Used air from a truck's brake valve leaves downwards through this cover, which also carries the rubber flap that keeps road water out. The cover lies against a shoulder in the housing, inside a 52 mm bore, and a circlip DIN 472-52 x 2 holds it from below, with its upper face 2 mm under the shoulder. The circlip's lugs reach in to 20.8 mm from the axis. The housing ends 7.5 mm below the shoulder. The flap is 31 mm across and 1.5 mm thick, lies against the cover's underside and bends down to open; its 5 mm stem passes through the centre and ends in a 6.6 mm button. Air arrives through a 13 mm tube and should not be throttled here. Splashes come from below and from the side, at -40 to +80 °C. 40,000 are needed each year.

The circlip fixes the plate at 2 mm thick, and salt water rules out bare steel, so I mould it in PBT-GF30. It is 52.09 mm across for a light push fit; the circlip does the holding.

Six 7.5 mm holes on a 9.5 mm radius give 265 mm², twice the area of the tube that feeds them. Their outer edges lie 13.25 mm from the axis, so the 31 mm flap overlaps them by 2.25 mm. The webs between the holes are 2 mm wide, and a 5 mm hole in the middle takes the flap's stem.

A round guard hangs 11.5 mm below the plate and ends 6 mm under the housing, so that side splashes hit it before the flap. Inside it is 33.6 mm wide, which lets the flap move; outside, its 0.8 mm fillet at the plate clears the circlip's lugs by about 1 mm. Everything pulls straight from a two-part mould. The gate sits on a flat 0.8 mm inside the rim, clear of the bore.

CAD program (CadQuery, mm):

```python
"""Exhaust cover, the way up it is fitted; z = 0 is the plate's underside, 2 mm below the housing's shoulder."""

import cadquery as cq

SKIRT_Z = 6  # the guard stands out this far under the housing
COVER_D, COVER_T, COVER_SEAT = 52, 2, 7.5
BUTTON_D = 5
TIGHT = 0.09  # by which the cover exceeds its bore
GATE_FLAT = 0.8  # on the cover's rim: it keeps the gate's vestige off the housing's bore

guard, r = COVER_T - COVER_SEAT - SKIRT_Z, (COVER_D + TIGHT) / 2

cover = (
    cq.Workplane("XZ")
    .polyline([
        (BUTTON_D / 2, 0), (16.8, 0), (17, guard), (18.7, guard),
        (18.9, 0), (r, 0), (r, COVER_T), (BUTTON_D / 2, COVER_T),
    ])
    .close()
    .revolve(360, (0, 0), (0, 1))
)

# round the guard's roots
cover = (
    cover.edges()
    .filter(lambda e: e.geomType() == "CIRCLE" and round(e.radius(), 3) in (16.8, 18.9))
    .fillet(0.8)
)

holes = cq.Workplane("XY").polarArray(9.5, 0, 360, 6).circle(3.75).extrude(COVER_T)
cover = cover.cut(holes)

# flat for the gate
flat = (
    cq.Workplane("XY")
    .box(2 * GATE_FLAT, COVER_D, COVER_T, centered=(True, True, False))
    .translate((-r, 0, 0))
)
cover = cover.cut(flat)

result = cover
```
